Between two figure rings of a counter sits a pinion that passes on the tens. Its axle is a 1.5 mm steel pin, 10.5 mm from the rings' axis. Heights are from the pinion's lower seat.

The lower ring is a plain drum of radius 8 up to 2.3; from there to 3.5 it has 20 teeth, module 0.75, tip radius 8.1. The upper ring has just two neighbouring teeth, from 3.7 to 4.9. Above 4.9 it is a plain rim of radius 8, cut away only between those two teeth, up to 6.15.

Once per turn of the upper ring, the pinion must make a quarter turn and move the lower ring by two teeth. At all other times it must be locked. A second pinion stands on top at 5.7, and the pair has 0.3 of end play. Expect under 3 N at a tooth. Yearly need: 200,000, two per counter.

Eight teeth of module 0.75 fit the centre distance with the 20-tooth ring, and two of them make the quarter turn.

The lock comes from two tooth heights. Four teeth reach the full 5.7, beside the upper ring's rim; two of these ride on it, and the pinion can't turn. The four between them end at 4.35. Lifted by the full 0.3 of play they are still 0.25 below the rim, so they pass under it and meet the carry teeth.

Below the teeth is a plain hub, 2.6 tall and 3.3 mm across. It clears the lower ring's drum by 0.85 and stands the teeth at their height. With 5.7 overall, one pinion spaces the next, and no washers are needed.

I mould it in POM, which runs dry on steel; the bore is 1.6. The gate is a point at the root of a long tooth, away from the running faces.

The part in build123d (millimetres):

```python
"""Carry pinion."""

from math import acos, cos, pi, radians, sin, tan
from build123d import *

MODULE = 0.75
PINION_TEETH = 8
BACKLASH = 0.16
RING_Z = 120
RING_PITCH = 5.7
CARRY_H = 1.2
DRUM_TOP = 4.3
PINION_Z = 122
PINION_HUB_R = 1.65
AXLE_HOLE = 1.6
END_PLAY = 0.3
PINION_HUB = RING_Z + DRUM_TOP + END_PLAY - PINION_Z
UP = (Align.CENTER, Align.CENTER, Align.MIN)


def level(z):
    return Plane.XY.offset(z)


def tooth(count, tip):
    """One involute tooth along +X, 20 degrees of pressure angle."""
    pitch_r = MODULE * count / 2
    base_r, root = pitch_r * cos(radians(20)), pitch_r - 1.25 * MODULE
    involute = lambda r: tan(acos(base_r / r)) - acos(base_r / r)
    half = lambda r: (pi * MODULE / 2 - BACKLASH / 2) / (2 * pitch_r) + involute(pitch_r) - involute(max(r, base_r))
    flank = [(r * cos(half(r)), r * sin(half(r))) for r in (root - 0.2, base_r, (base_r + tip) / 2, tip)]
    other = [(x, -y) for x, y in flank]
    with BuildSketch() as outline:
        with BuildLine():
            ThreePointArc(*flank[1:])
            ThreePointArc(*other[1:])
            Line(flank[3], other[3])
            Polyline(flank[1], flank[0], other[0], other[1])
        make_face()
    return outline.sketch


pitch_r = MODULE * PINION_TEETH / 2
with BuildPart() as pinion:
    Cylinder(PINION_HUB_R, PINION_HUB, align=UP)
    with BuildSketch(level(PINION_HUB)):
        Circle(pitch_r - 1.25 * MODULE)
        with PolarLocations(0, 4, 45):  # wide teeth, which ride on the upper ring's rim
            add(tooth(PINION_TEETH, pitch_r + MODULE))
    extrude(amount=RING_PITCH - PINION_HUB)
    with BuildSketch(level(PINION_HUB)):
        with PolarLocations(0, 4):  # narrow teeth, which pass under it
            add(tooth(PINION_TEETH, pitch_r + MODULE))
    extrude(amount=RING_PITCH - DRUM_TOP + CARRY_H - 2 * END_PLAY - 0.25)
    Cylinder(AXLE_HOLE / 2, RING_PITCH, align=UP, mode=Mode.SUBTRACT)

result = pinion.part
```
